Behind a motor's rear face stand a tachogenerator, 84 mm across and reaching 28 mm back, and an encoder, 58 mm across and reaching 96.5 mm back; a cap must enclose both against splash and dust to IP54 and carry a removable lid, 127 mm across, on four M4 screws at 58 mm radius with a 2 mm foam gasket. The rear face offers a 106 mm bore, 4 mm deep, a foam gasket round it out to 58 mm radius, in a bed 1.3 mm deep, and M5 threads at 72 mm radius at 67.5, 112.5, 247.5 and 292.5 degrees. Outside, the cap must clear 10 mm washers at 72 mm radius on the diagonals and two receptacle flanges, between 145 and 208 degrees, whose inner edges lie 62.5 mm from the axis; it bears only its own weight and handling, and 1,000 are made a year.

A wide tube with a foot and a rim would waste most of a solid bar, so it is cast in A356 in a gravity die and turned at both ends. The core draws out toward the motor: the bore is 100 mm there and narrows to about 96 mm at the lid, and still clears the tachogenerator by over 7 mm all round.

The cap is 100 mm long, which leaves 3.5 mm behind the encoder. Its neck is 110 mm across, with walls of 5 to 7 mm. A 105.9 mm pilot, 3.5 mm long, centres it.

The foot is only 124 mm across, to pass the receptacles, and reaches its screws by four ears. The rim widens to 127 mm so that the lid's M4 threads lie outside the gasket's bed. That bed is 1.3 mm deep and squeezes the foam by 35% as the lid closes on metal.

The part in CadQuery (millimetres):

```python
"""Rear cap."""

import math
import cadquery as cq

SIDE = 190
STOCK = 2  # on cast faces that are machined
EDGE = 0.5  # lead-in of pilots and bores
BREAK = 0.5  # of the castings' cut edges that a hand meets
CAST_BREAK = STOCK + BREAK  # a chamfer that is cast in and runs on through the stock, so that the facing cut ends on it
BED_DEPTH = 1.3  # each gasket lies in a bed, so that its cover closes on metal
CAP_PILOT_D = 106
REAR_CAP_L = 100
NECK_D = 110
RIM_D = 127
RIM_T = 7
REAR_CAP_BORE = 100
REAR_CAP_PILOT = 3.5
REAR_CAP_PILOT_D = CAP_PILOT_D - 0.1
FOOT_D = 124
FOOT_T = 7
FOOT_EAR_R = 7
FOOT_SCREW_R = 72
FOOT_SCREWS = (67.5, 112.5, 247.5, 292.5)  # clear of the washers on the diagonals and the receptacles
FOOT_SEAT_R = 66
LID_SCREW_R = 58
LID_BED_D = 108
CLEAR = {2.5: 2.7, 4: 4.5, 5: 5.5}


def polar(r, angle):
    return r * math.cos(math.radians(angle)), r * math.sin(math.radians(angle))


def lean(length, angle):
    return length * math.tan(math.radians(angle))


def turned(points):
    """A round piece, from its half section through points (radius, z)."""
    return cq.Workplane("XZ").polyline(points).close().revolve(360, (0, 0), (0, 1))


def foot_outline():
    """A round foot, drawn out along tangents to the ears of its four screws"""
    flank = FOOT_SCREWS[0] - math.degrees(math.acos((FOOT_D / 2 - FOOT_EAR_R) / FOOT_SCREW_R))
    x, y = polar(FOOT_D / 2, flank)
    ear_x, ear_y = polar(FOOT_SCREW_R, FOOT_SCREWS[0])
    top = ear_y + FOOT_EAR_R
    dx, dy = polar(FOOT_EAR_R, flank)
    start_x, start_y = ear_x + dx, ear_y + dy
    dx, dy = polar(FOOT_EAR_R, (flank + 90) / 2)
    mid_x, mid_y = ear_x + dx, ear_y + dy
    return (
        cq.Workplane("XY", origin=(0, 0, -STOCK))
        .moveTo(x, -y)
        .threePointArc((FOOT_D / 2, 0), (x, y))
        .lineTo(start_x, start_y)
        .threePointArc((mid_x, mid_y), (ear_x, top))
        .lineTo(-ear_x, top)
        .threePointArc((-mid_x, mid_y), (-start_x, start_y))
        .lineTo(-x, y)
        .threePointArc((-FOOT_D / 2, 0), (-x, -y))
        .lineTo(-start_x, -start_y)
        .threePointArc((-mid_x, -mid_y), (-ear_x, -top))
        .lineTo(ear_x, -top)
        .threePointArc((mid_x, -mid_y), (start_x, -start_y))
        .close()
    )


def rear_cap_outside():
    """The rear cap's outer body, as cast."""
    neck, rim, end = NECK_D / 2, REAR_CAP_L - RIM_T, REAR_CAP_L + STOCK
    foot = (
        foot_outline()
        .extrude(FOOT_T + 2 * STOCK)
        .faces("<Z or >Z")
        .edges()
        .chamfer(CAST_BREAK)
        .union(cq.Workplane("XY", origin=(0, 0, FOOT_T + STOCK)).circle(FOOT_SEAT_R).extrude(2 * REAR_CAP_L))
    )
    body = (
        turned([(0, -STOCK), (SIDE, -STOCK), (SIDE, FOOT_T - 1), (neck, FOOT_T + STOCK), (neck, rim - 0.4), (RIM_D / 2, rim), (RIM_D / 2, end), (0, end)])
        .edges(cq.selectors.BoxSelector((-1, -1, FOOT_T + STOCK - 0.5), (1, 1, FOOT_T + STOCK + 0.5)))
        .fillet(3)
        .edges(cq.selectors.BoxSelector((-1, -1, rim - 0.7), (1, 1, rim + 0.3)))
        .fillet(1.5)
    )
    pilot = cq.Solid.makeCone(
        CAP_PILOT_D / 2 + STOCK / 2, CAP_PILOT_D / 2 + 2.5 * STOCK, REAR_CAP_PILOT, pnt=cq.Vector(0, 0, -STOCK - REAR_CAP_PILOT)
    )
    return body.intersect(foot).union(cq.Workplane(obj=pilot))


def rear_cap_bore():
    length = REAR_CAP_PILOT + REAR_CAP_L + 2 * STOCK
    room = cq.Solid.makeCone(
        REAR_CAP_BORE / 2, REAR_CAP_BORE / 2 - lean(length, 1.1), length, pnt=cq.Vector(0, 0, -REAR_CAP_PILOT - STOCK)
    )
    return cq.Workplane(obj=room)


pilot, bed, rim = REAR_CAP_PILOT_D / 2, REAR_CAP_L - BED_DEPTH, RIM_D / 2
cap = (
    rear_cap_outside()
    .cut(rear_cap_bore())
    .cut(turned([(0, -REAR_CAP_PILOT), (pilot - EDGE, -REAR_CAP_PILOT), (pilot, EDGE - REAR_CAP_PILOT), (pilot, 0), (SIDE, 0), (SIDE, -9), (0, -9)]))
    .cut(turned([(0, bed), (LID_BED_D / 2, bed), (LID_BED_D / 2, REAR_CAP_L), (rim - BREAK, REAR_CAP_L), (rim + BREAK, REAR_CAP_L - 2 * BREAK),
                 (FOOT_SEAT_R - STOCK, FOOT_T + STOCK), (FOOT_SEAT_R, FOOT_T), (SIDE, FOOT_T), (SIDE, REAR_CAP_L + 9), (0, REAR_CAP_L + 9)]))
    .copyWorkplane(cq.Workplane("XY", origin=(0, 0, FOOT_T)))
    .pushPoints([polar(FOOT_SCREW_R, a) for a in FOOT_SCREWS])
    .hole(CLEAR[5])
    .copyWorkplane(cq.Workplane("XY", origin=(0, 0, REAR_CAP_L)))
    .polarArray(LID_SCREW_R, 45, 360, 4)
    .hole(4, RIM_T + 3)
)

result = cap
```
